- Floor of a battery pack, which cools three cell modules through the case floor above it.
- Datum: plate centre and underside; x across, y along, mm.
- The case above is 539 x 896. Its 148 high walls carry the bending. Heat-conducting epoxy joins its whole floor to the plate.
- From above come screws for modules, M6 at x 0 and ±173, y 354 and -430; cell monitor, M3 at x -49 and 89, y 380 and 428; fuse, M4 at x -177 and -83, y 420; suppressor, M4 at x 153 and 227, y 404.
- Coolant ports for 8 mm tube face the edge at x -269.5, at y 320 and -400, height 5.9. Each port block is held by M5 at 16 mm greater y, height 5.
- Heat: 750 W, about 1,900 W/m² under the modules, from y -422 to 346. Water and glycol, 1.5 bar; no leak may reach the cells.
- Make 400 a year. The pack is lifted, so weight counts.

To keep coolant away from joints, a single unbroken 8 mm tube lies in a milled groove, bedded in the same heat-conducting epoxy that joins plate and case. The plate itself never holds water.

The groove makes ten runs, 80 mm apart, joined by bends of 40 mm radius. It enters and leaves at the two ports. Heat between straight runs travels at most 40 mm sideways. At about 1,900 W/m² through 10 mm of 6061 that costs 1,900 x 0.04² / (2 x 167 x 0.01) = 0.9 K. At the modules' side edges, between two bends, the way grows to 62 mm and the cost to about 2.2 K. Both are small, so closer runs would gain little.

At 8.2 wide and 8.1 deep the groove leaves the tube 0.1 below the surface, and the case lies flat. Below it 1.9 mm remains, which is enough because the case walls take the bending.

10 mm also gives room for the M5 threads in the edge, 14 deep. The outline matches the case, with 6 mm corners. The plate weighs about 12 kg.

The model, in build123d:

```python
"""Cold plate."""

import math
from build123d import *

TUBE = 40
UPRIGHT_X = 245
RACK_X = UPRIGHT_X + TUBE / 2
RIVET_HEAD = 1.5
PACK_L = 896
COLD_T = 10
TRAY_T = 3
PACK_W = 2 * (RACK_X + RIVET_HEAD + TRAY_T)
COIL_D = 8
COIL_PITCH = 80
COIL_RUNS = 10
COIL_X = 195
COIL_Y = 320
COIL_ENDS = (COIL_Y, COIL_Y - (COIL_RUNS - 1) * COIL_PITCH)
MANIFOLD_LUG_Y = 16
CELL_T = 48
CELLS = 16
END_PLATE = 16
MODULE_PITCH = 173
MODULE_Y = -38
MODULE_L = CELLS * CELL_T + 2 * END_PLATE
MODULE_BOLTS = [(k * MODULE_PITCH, MODULE_Y + s * (MODULE_L - END_PLATE) / 2) for k in (-1, 0, 1) for s in (-1, 1)]
MONITOR_AT = (20, 404)
MONITOR_HOLES = [(x, y) for x in (-69, 69) for y in (-24, 24)]
PACK_UNITS = [("Fire suppressor", 190, 404), ("Pack fuse", -130, 420)]
UNITS = {"Charging converter": (437, 84, 300), "Motion converter": (437, 60, 240), "Chiller": (320, 300, 280), "Coolant tank": (120, 120, 220),
         "Coolant pump": (110, 76, 80), "Starter battery": (150, 66, 98), "Servo drive": (120, 160, 45), "Contactor": (62, 62, 62),
         "Two-pole contactor": (62, 62, 62), "Main fuse": (110, 40, 44), "Pack fuse": (80, 28, 34), "Current sensor": (90, 50, 56), "Insulation monitor": (100, 80, 40), "Energy meter": (100, 60, 62),
         "Precharge unit": (100, 60, 40), "Computer": (190, 130, 60), "Arm controller": (190, 130, 70), "Control converter": (120, 90, 45), "Fire suppressor": (60, 50, 60),
         "Output fuse": (110, 40, 44), "Safety controller": (110, 90, 45), "Leak sensor": (30, 20, 14)}
FOOT = 14
DOWN = (Align.CENTER, Align.CENTER, Align.MAX)


def outline(points, plane=Plane.XY):
    """A face through corners (u, v), or (u, v, radius)."""
    if sum(a[0] * b[1] - a[1] * b[0] for a, b in zip(points, [*points[1:], points[0]])) < 0:
        points = points[::-1]
    face = Face(Wire.make_polygon([(p[0], p[1], 0) for p in points]))
    for radius in sorted({p[2] for p in points if len(p) > 2}):
        corners = [p[:2] for p in points if p[2:] == (radius,)]
        face = face.fillet_2d(radius, [v for v in face.vertices() if any(math.dist((v.X, v.Y), c) < 1e-6 for c in corners)])
    return plane * face


def both_sides(half):
    """An outline from its right half."""
    return [*half, *((-p[0], *p[1:]) for p in half[::-1])]


def oblong(w, h, radius, plane=Plane.XY):
    return outline(both_sides([(w / 2, -h / 2, radius), (w / 2, h / 2, radius)]), plane)


def level(z):
    return Plane.XY.offset(z)


def holes(points, d, depth, plane):
    """Holes that go from the plane, against its normal."""
    with Locations(*(Location(plane) * Pos(*p) for p in points)):
        Cylinder(d / 2, depth, align=DOWN, mode=Mode.SUBTRACT)


def unit_feet(name, x, y):
    return [(x + s * (UNITS[name][0] + FOOT) / 2, y) for s in (-1, 1)]


MONITOR_POSTS = [(MONITOR_AT[0] + x, MONITOR_AT[1] + y) for x, y in MONITOR_HOLES]
PACK_FEET = [p for unit in PACK_UNITS for p in unit_feet(*unit)]


def coil_path(out, z):
    """Centre line of the coolant tube in plan: it comes in and leaves at the -x edge."""
    edges, r = [], COIL_PITCH / 2
    for k in range(COIL_RUNS):
        y, way = COIL_Y - k * COIL_PITCH, 1 if k % 2 == 0 else -1
        start, end = -out if k == 0 else -way * COIL_X, -out if k == COIL_RUNS - 1 else way * COIL_X
        edges.append(Edge.make_line((start, y, z), (end, y, z)))
        if k < COIL_RUNS - 1:
            edges.append(Edge.make_three_point_arc((end, y, z), (end + way * r, y - r, z), (end, y - 2 * r, z)))
    return Wire(edges)


out, top = PACK_W / 2 + 1, level(COLD_T)
with BuildPart() as plate:
    extrude(oblong(PACK_W, PACK_L, 6), COLD_T)
    with BuildSketch(Plane.YZ.offset(-out)):
        with Locations((COIL_Y, COLD_T)):
            Rectangle(COIL_D + 0.2, 2 * (COIL_D + 0.1))
    sweep(path=coil_path(out, COLD_T), mode=Mode.SUBTRACT)
    holes(MODULE_BOLTS, 6, COLD_T, top)
    holes(MONITOR_POSTS, 3, COLD_T, top)
    holes(PACK_FEET, 4, COLD_T, top)
    holes([(y + MANIFOLD_LUG_Y, COLD_T / 2) for y in COIL_ENDS], 5, 14, Plane.YZ.offset(14 - PACK_W / 2))

result = plate.part
```
